Six cables hang in a loop between a fixed electronics tray and a lift carriage. This piece holds the fixed end of the loop, so that the cables stay in their lanes as the carriage rises.

The tray's upright front face is the datum plane. The cables hang in a row square to it, 10, 18, 26, 34, 42 and 50 mm out, with diameters of 3, 3, 5, 3, 3 and 5 mm. The tray has two M3 threads on one level, 14 and 30 mm to the right of the row. On the left, a moving post passes 13 mm from the row. On the right, the loop's other leg hangs 70 mm away.

The cables pull down with 10 N in all, and their plugs are already on. Dry air, ten robots a year.

The row of cables stands square to the tray while the screws lie beside it, so the comb is L-shaped. One leg, 6 mm thick, lies on the tray and reaches 36 mm to the right of the row, with two 3.4 mm holes. The other stands out 56 mm and carries six eyes.

The eyes open to the right, away from the moving post. The leg's back is 8 mm to the left of the row, which leaves the post 5 mm. Each mouth is three quarters of its cable's diameter, so a cable with its plug on snaps in and stays. The lips are 3.5 to 5 mm thick and only 5 mm long, too stout to spring. It is the cable's jacket that gives way, by 0.75 mm on a 3 mm cable and 1.25 mm on a 5 mm one, so each cable is pressed in from one end of its eye.

The eyes are as wide as their cables and do not clamp them, so on their own they would let a cable slip down under its share of the 10 N. Each cable therefore gets a 2.5 mm cable tie, pulled snug just above its eye with the head to the right, so that it rests on the comb.

The leg is loaded most behind the eye next to the tray, where 6.5 mm of plastic is left over a height of 14 mm: 6.5 × 14² / 6 = 212 mm³. Even 10 N on the outermost cable, 40 mm away, gives only 1.9 MPa. PETG, printed with the eyes upright, carries that easily, as its layers run along the leg.

The part in OpenSCAD (millimetres):

```openscad
/*
Loop comb.

The origin is the middle of the row of cables, at the comb's underside. The tray's front face is x = 30, z is up,
and +y is right, as seen with one's back to the tray.
*/

$fn = 96;

eps = 0.01;
CLEARANCE = 3.4;  // M3, ISO 273 medium
PLATE = 6;
UPRIGHT = 40;
UPRIGHT_X = [-70, 66];
COMB_X = 56;
LANE_D = [5, 3, 3, 5, 3, 3];  // motor, coaxial and sensor cable of each arm
LANE_PITCH = 8;
LANES = len(LANE_D);
TRAY_X = UPRIGHT_X[1] + UPRIGHT / 2;

COMB_HIGH = 14;
COMB_MOUTH = 0.75;

module pad(x0, x1, y0, y1, radius) {
    offset(r = radius)
        offset(delta = -radius)
            translate([x0, y0])
                square([x1 - x0, y1 - y0]);
}

// A row of eyes along x, each as wide as its cable. Each cable is pressed in from +y, with its plugs on.
//
// A cable tie round each cable rests on the comb above the eye, and keeps the cable from slipping down.
module eyes(sizes, y) {
    for (k = [0 : len(sizes) - 1]) {
        d = sizes[k];
        neck = COMB_MOUTH * d / 2;
        translate([(k - (len(sizes) - 1) / 2) * LANE_PITCH, y]) {
            circle(d = d);
            polygon([
                [neck, 0], [neck, 3.5], [d / 2 + 0.5, 6],
                [-d / 2 - 0.5, 6], [-neck, 3.5], [-neck, 0]
            ]);
        }
    }
}

module loop_comb() {
    face = TRAY_X - COMB_X;
    difference() {
        linear_extrude(COMB_HIGH)
            difference() {
                union() {
                    pad(-LANES * LANE_PITCH / 2 - 2, face, -8, 5, 1);
                    pad(face - PLATE, face, -8, 36, 1);
                }
                eyes(LANE_D, 0);
            }
        for (y = [14, 30])
            translate([face - PLATE - eps, y, COMB_HIGH / 2])
                rotate([0, 90, 0])
                    cylinder(d = CLEARANCE, h = PLATE + 2 * eps);
    }
}

loop_comb();
```
